The bell-shaped cover of a home robot ends just above the floor pan. This piece closes the gap below it and meets walls and furniture first.

Coordinates: floor z = 0, front -y, origin midway between the drive wheels.

- Cover's lower edge at z = 24.2, rising from y = -93 forward to 24.7 at the middle of the front: a rounded square reaching x = ±148, y = -139 and y = 150, widest at y = 0. It is a superellipse with exponent 3 in front and 2.8 behind.
- Floor pan: its wall ends at z = 21.5, 4.7 mm inside that outline.
- Fixing: four bosses for 2.9 mm screws, tops at z = 21.5, at (±127, -52) and (±119, 76). Screws come from above, before the cover goes on.
- Driving into a wall at 0.29 m/s with 6.5 kg (0.27 J), the robot must touch with this piece and not the cover.
- Keep above z = 12, for door sills.
- Accent colour, 2,000 a year.

This is a long thin hoop with a fixed outline, a visible colour and light knocks. Moulded ABS takes paint well and gives under a bump.

The section is an upside-down L. A skin from z = 16 to 24 follows the cover's outline and stands up to 0.4 mm outside it. A flange at the top turns inward over the gap to the floor pan, and stiffens the hoop. It stops 0.2 mm under the cover, and up to 0.7 mm under it in front.

In front, and round the corners as far back as y = -93, a strip stands 2 mm outside the outline, so a wall meets it before the cover. Paint will scuff there, which is the price of having the strip in one piece with the rim.

Alone, the strip would not keep the wall off the cover. Its front spans 254 mm between lugs and bends at about 2 N per mm, so its 2 mm take up only 0.004 J of the 0.27 J, and the floor pan stands 2.7 mm behind the skin. So ribs stand behind the whole strip, 1.5 mm thick and at most 15 mm apart, from z = 16.5 up to the flange and almost as deep as the flange, 4.1 mm inside the outline. The pan's top edge backs them after 0.6 mm. Should the pan's wall bend, the ribs' feet meet it after 1.3 mm, 2 mm above its floor, with 0.7 mm left to the cover. Even if all 0.27 J were left for that 0.7 mm, 390 N on average would stop it, or about 100 N on each of the four middle ribs. A rib's end, 1.4 x 5 mm, bears 300 N before ABS yields at 45 MPa, and 100 N so near the floor bends the pan's 2.8 mm wall at only 10 MPa. The ribs' ends may dent, but they are hidden.

Four lugs, 2 mm thick with 3.4 mm holes, reach in to the bosses. The cover then hides their screws. A small tab under the front strip, with a pip on each side, ends at z = 12.5.

The part in CadQuery (millimetres):

```python
"""Base rim."""

import math
import cadquery as cq

M3 = 3
CLEAR = {M3: 3.4}
BELL_SIDE = (148, -139, 0, 150, 3, 2.8)
RIM_Z, BELL_Z = 16, 24
BUMPER, BUMPER_END_Y = 2, -93
BUMPER_RIB = 1.5  # thickness of the ribs through which the floor pan backs the bumper
TOE, TOE_Y = (16, 1.8, 2.5), -138.9  # the tab under the bumper: width, thickness, height
BUMPER_PIP, BUMPER_PIP_X = (1.8, 2), 10  # one to each side of the tab: diameter and height
RIM_LUGS, RIM_LUG_Z, RIM_LUG_R = [(s * x, y) for s in (1, -1) for x, y in ((127, -52), (119, 76))], 21.5, 4.5
AROUND = 32


def oval(left, right, low, high, n_low, n_high):
    """Points round a superellipse, from its top toward the right."""
    points = []
    for k in range(AROUND):
        s, c = math.sin(2 * math.pi * k / AROUND), math.cos(2 * math.pi * k / AROUND)
        n = n_high if c > 0 else n_low
        r = (abs(s) ** n + abs(c) ** n) ** (-1 / n)
        points.append((r * s * (right if s > 0 else left), r * c * (high if c > 0 else low)))
    return points


def plan_ring(inward, z):
    """The bell's outline at its foot, drawn in all round, as a closed curve at a height."""
    half, front, mid, back, n_front, n_back = BELL_SIDE
    half -= inward
    points = oval(half, half, mid - front - inward, back - mid - inward, n_front, n_back)
    return cq.Edge.makeSpline(
        [cq.Vector(x, mid + y, z) for x, y in points],
        periodic=True,
        parameters=[float(k) for k in range(AROUND + 1)],
    )


def lofted(rings):
    wires = [cq.Wire.assembleEdges([ring]) for ring in rings]
    return cq.Workplane(obj=cq.Solid.makeLoft(wires, True))


def walled(outside, inside):
    """A closed wall between two stacks of rings, each listed upward."""
    return lofted(outside).cut(lofted(inside))


top = BELL_Z
wall = plan_ring(0.8, RIM_LUG_Z).positions([k / 200 for k in range(100, -1, -1)])


def wall_x(y):
    """How far out the right half of the wall is at y."""
    return next(p.x + (q.x - p.x) * (y - p.y) / (q.y - p.y) for p, q in zip(wall, wall[1:]) if p.y <= y < q.y)


rim = walled(
    [plan_ring(0.6, RIM_Z), plan_ring(-0.4, top - 2), plan_ring(-0.3, top)],
    [plan_ring(1.9, RIM_Z), plan_ring(2, top - 1.8), plan_ring(4.2, top - 1.6), plan_ring(4.1, top)],
)

lugs = cq.Workplane("XY", origin=(0, 0, RIM_LUG_Z))
for x, y in RIM_LUGS:
    low, high = y - RIM_LUG_R, y + RIM_LUG_R
    lugs = (
        lugs.moveTo(x, low)
        .lineTo(math.copysign(wall_x(low), x), low)
        .lineTo(math.copysign(wall_x(high), x), high)
        .lineTo(x, high)
        .threePointArc((x - math.copysign(RIM_LUG_R, x), y), (x, low))
        .close()
    )
lugs = lugs.pushPoints(RIM_LUGS).circle(CLEAR[M3] / 2).extrude(2)
rim = rim.union(lugs)

bumper = walled(
    [
        plan_ring(-BUMPER + 1, RIM_Z - 1),
        plan_ring(-BUMPER, RIM_Z + 1),
        plan_ring(-BUMPER + 0.2, top - 1.2),
        plan_ring(-BUMPER + 1.2, top - 0.2),
    ],
    [plan_ring(1.2, RIM_Z - 1), plan_ring(1.4, top - 0.2)],
)
bumper_reach = (
    cq.Workplane("YZ")
    .polyline([(-160, 0), (BUMPER_END_Y - 1.5, 0), (BUMPER_END_Y + 1.5, 40), (-160, 40)])
    .close()
    .extrude(200, both=True)
)
rim = rim.union(bumper.intersect(bumper_reach))

# each rib starts inside the rim's wall and runs inward, a little thicker toward the top
rib_low, rib_high = 0.5, top - 1.4 - RIM_Z
half_low, half_high = [BUMPER_RIB / 2 - 0.1 * (1 - h / (top - RIM_Z)) for h in (rib_low, rib_high)]
spots = [(p, (q - p).normalized()) for p, q in zip(wall[1::3], wall[2::3]) if p.y < BUMPER_END_Y]  # at most 15 mm apart
ribs = cq.Workplane()
for p, way in spots:
    inward = cq.Vector(-way.y, way.x, 0)
    start = cq.Vector(p.x, p.y, RIM_Z) + inward * 0.8
    rib = (
        cq.Workplane(cq.Plane(origin=start, xDir=way * -1, normal=inward))
        .polyline([(-half_low, rib_low), (half_low, rib_low), (half_high, rib_high), (-half_high, rib_high)])
        .close()
        .extrude(5.2)
    )
    ribs = ribs.union(rib)
ribs = ribs.cut(lofted([plan_ring(4.05, RIM_Z + rib_low), plan_ring(4.15, RIM_Z + rib_high)]))
rim = rim.union(ribs.mirror("YZ", union=True))

toe_root = cq.Sketch().rect(TOE[0], TOE[1]).vertices().fillet(0.6)
toe_tip = cq.Sketch().rect(TOE[0] - 0.3, TOE[1] - 0.3).vertices().fillet(0.45)
toe = (
    cq.Workplane("XY", origin=(0, TOE_Y, RIM_Z - 1))
    .placeSketch(toe_root, toe_tip.moved(cq.Location(cq.Vector(0, 0, -TOE[2]))))
    .loft(ruled=True)
)
rim = rim.union(toe)

pip_d, pip_height = BUMPER_PIP
for s in (1, -1):
    pip = cq.Solid.makeCone(
        pip_d / 2,
        pip_d / 2 - 0.15 * pip_height,
        pip_height,
        cq.Vector(s * BUMPER_PIP_X, TOE_Y, RIM_Z - 1),
        cq.Vector(0, 0, -1),
    )
    rim = rim.union(cq.Workplane(obj=pip))

result = rim
```
